A servo motor turns a robot's whole arm through this pinion, a large gear and a 36:1 reducer. Distances count from the motor's face.
- Shaft: Ø35, ending at 58, with a shoulder Ø40 at 6, a key 10 wide, from 10 to 56, that stands 3 mm out, and an M10 thread in its end.
- Mating gear: module 2.5, 116 teeth, 22 mm wide, from 54 to 76; centres 175 mm apart.
- The pinion turns in a well Ø74 with its floor at 79.
- The motor can give 90 N m at peak, both ways, and runs at up to 3,770 rpm. Play at the teeth shows at the end of a 2.7 m arm.
- It must come off the shaft for service.
- Grease; 3,000 a year.

Centre distance and module leave 24 teeth: 2.5 x (24 + 116) / 2 = 175. I make them 24 mm wide, 1 mm over the mating gear at each side, so a small error in height costs no contact.

90 N m on a 30 mm radius is 3 kN, which puts roughly 150 MPa into the tooth roots. That is easy for case-hardened 16MnCr5; the hard flanks are there for wear at 12 m/s. The teeth are hobbed, and honed after hardening.

A key alone would knock under reversing torque. The bore is a tight fit on the shaft, and an M10 bolt through a 5 mm web draws the hub against the shoulder. The bore runs 3 mm past the shaft's end, so the web never touches it first. The bolt's head sinks into the toothed end, since the well's floor is only 2 mm away. The hub is 51 mm, under the 53.75 mm root circle, so the hob runs out freely.

The web closes the bore, so no broach can pass, and in a plain bore a slotting tool would hit solid metal at the keyway's end. So the bore has a turned groove Ø43 from 57 to 61, in which the slotting tool runs out. That clears the keyway's corners, which reach Ø42.8, and leaves 5.4 mm of metal under the tooth roots.

The model, in CadQuery:

```python
"""J1 pinion."""

import math
import cadquery as cq

LEAD_IN = 0.5  # chamfer on seats, spigots and shaft ends
COUNTERBORE = {8: 15, 10: 18}
CLEARANCE = {4: 4.5, 5: 5.5, 6: 6.6, 8: 9, 10: 11, 12: 13.5, 16: 17.5, 20: 24}


def evenly(count, first=0.0):
    return tuple(first + 360 * k / count for k in range(count))


# AC servo motor 400 V 5.5 kW: its shaft, key and draw bolt
shaft_d, shaft_l, key_w, bolt = 35, 58, 10, 10
KEY_H, KEY_PLAY = 3, 0.3  # a motor key stands so far out of its shaft
J1_PINION = (2.5, 24)
BACKLASH = 0.2


def polar(radius, angle):
    return radius * math.cos(math.radians(angle)), radius * math.sin(math.radians(angle))


def tip_d(gear):
    return round(gear[0] * (gear[1] + 2), 2)


def root_d(gear):
    return round(gear[0] * (gear[1] - 2.5), 2)


def half_gap(module, teeth, radius, thinned):
    """Half the angle of a 20 degree involute tooth space at a radius, in degrees."""
    involute = lambda a: math.tan(a) - a
    pressure, pitch_r = math.radians(20), module * teeth / 2
    return math.degrees(math.pi / 2 / teeth + thinned / 2 / pitch_r - involute(pressure) + involute(math.acos(min(pitch_r * math.cos(pressure) / radius, 1))))


def tooth_space(gear, z0, z1, thinned=BACKLASH / 2):
    module, teeth = gear
    root, tip = root_d(gear) / 2, tip_d(gear) / 2 + 0.2
    start = module * teeth / 2 * math.cos(math.radians(20))  # the base circle, outside the root
    low, high = (
        [polar(r, 180 / teeth + side * half_gap(module, teeth, r, thinned)) for r in (root, start, start + 0.4 * (tip - start), tip)]
        for side in (-1, 1)
    )
    return (
        cq.Workplane("XY", origin=(0, 0, z0))
        .moveTo(*low[0])
        .lineTo(*low[1])
        .threePointArc(low[2], low[3])
        .lineTo(*high[3])
        .threePointArc(high[2], high[1])
        .lineTo(*high[0])
        .close()
        .extrude(z1 - z0)
    )


hub_d, start, end = 51, 53, 77  # the teeth's distances from the motor's face
HUB_START, HUB_ROOM, HUB_WEB = 6, 3, 5  # a bolt through the web draws the hub against the shaft's shoulder; the bore goes on past the shaft's end

hub_r, tip_r, shaft_r = hub_d / 2, tip_d(J1_PINION) / 2, shaft_d / 2
floor, hole, head = shaft_l + HUB_ROOM, CLEARANCE[bolt] / 2, COUNTERBORE[bolt] / 2
bolt_seat = floor + HUB_WEB  # where the head of the draw bolt bears
groove = math.ceil(2 * math.hypot(shaft_r + KEY_H + KEY_PLAY, key_w / 2)) / 2  # clears the keyway's corners, so that the slotting tool runs out before the web

outer = [
    (hub_r - LEAD_IN, HUB_START),
    (hub_r, HUB_START + LEAD_IN),
    (hub_r, start),
    (tip_r - LEAD_IN, start),
    (tip_r, start + LEAD_IN),
    (tip_r, end - LEAD_IN),
    (tip_r - LEAD_IN, end),
]
inside = [
    (shaft_r + LEAD_IN, HUB_START),
    (shaft_r, HUB_START + LEAD_IN),
    (shaft_r, shaft_l - 1),
    (groove, shaft_l - 1),
    (groove, floor),
    (hole, floor),
    (hole, bolt_seat),
    (head, bolt_seat),
    (head, end),
]

gear = cq.Workplane("XZ").polyline(outer + inside[::-1]).close().revolve(360, (0, 0, 0), (0, 1, 0))

space = tooth_space(J1_PINION, start, end)
for angle in evenly(J1_PINION[1]):
    gear = gear.cut(space.rotate((0, 0, 0), (0, 0, 1), angle))

keyway = cq.Workplane("XY", origin=(0, 0, HUB_START)).box(
    shaft_r + KEY_H + KEY_PLAY, key_w, shaft_l - HUB_START, centered=(False, True, False)
)
gear = gear.cut(keyway)  # it ends in the groove

result = gear
```
